- Job: the lower half of a pivot bearing in a wheel carrier. It takes a lift cylinder's thrust and passes it to the carrier's two side plates.
- Datum: the pivot axis, which is horizontal.
- Bush: 70 mm outside, seated over a length of 40 mm. The saddle holds its lower half.
- Side plates: vertical, inner faces at ±92 mm from the axis, reaching from 28 mm above it to 228 mm below.
- Bearing cap: sits on the saddle at axis height and is held down by two M12 screws at ±58 mm, midway along the bush.
- A cross tie lies 180 mm below the axis.
- Load: 96 kN downward. This is half the cylinder's 74 kN, plus the couple of locked wheels that skid along the pivot's direction. The pivot rocks ±3°.
- Near the floor, with dust and grease.
- 64 a year.

Ninety-six kilonewtons press down into a half bore, and the block has to carry them 92 mm sideways to the plates. I mill it from S355 flat bar, which welds well to the side plates.

The block is 184 wide, to fill the gap between the plates, and 40 thick, to match the bush's seat. At 130 high it keeps 95 of solid metal under the bore and stops 50 short of the tie. As a simple beam it sees 96 kN x 184 / 4 = 4.4 kN m on a section modulus of 60,000 mm³, which is about 74 MPa. The bush bears on it with 96,000 / (70 x 40) = 34 MPa.

The cap's M12 threads are 24 deep, twice their diameter, with core holes 6 deeper. They leave 17 mm of metal to the bore.

The part in CadQuery (millimetres):

```python
"""Carrier saddle, drawn lying on its side: the pivot axis is Z, and +Y is up."""

import cadquery as cq

BUSH_D = 70
CARRIER_X = 92
SADDLE_T = 40
SADDLE_H = 130
CAP_SCREW_X = 58
CAP_THREAD = 24


def pair(x, y=0):
    return [(-x, y), (x, y)]


saddle = (
    cq.Workplane("XY")
    .moveTo(0, -SADDLE_H / 2)
    .rect(2 * CARRIER_X, SADDLE_H)
    .extrude(SADDLE_T)
    .moveTo(0, 0)
    .circle(BUSH_D / 2)
    .cutBlind(SADDLE_T)
)

cap_screws = (
    cq.Workplane("XZ")
    .pushPoints(pair(CAP_SCREW_X, SADDLE_T / 2))
    .circle(12 / 2)
    .extrude(CAP_THREAD)
    .pushPoints(pair(CAP_SCREW_X, SADDLE_T / 2))
    .circle(10.2 / 2)
    .extrude(CAP_THREAD + 6)
)

result = saddle.cut(cap_screws)
```
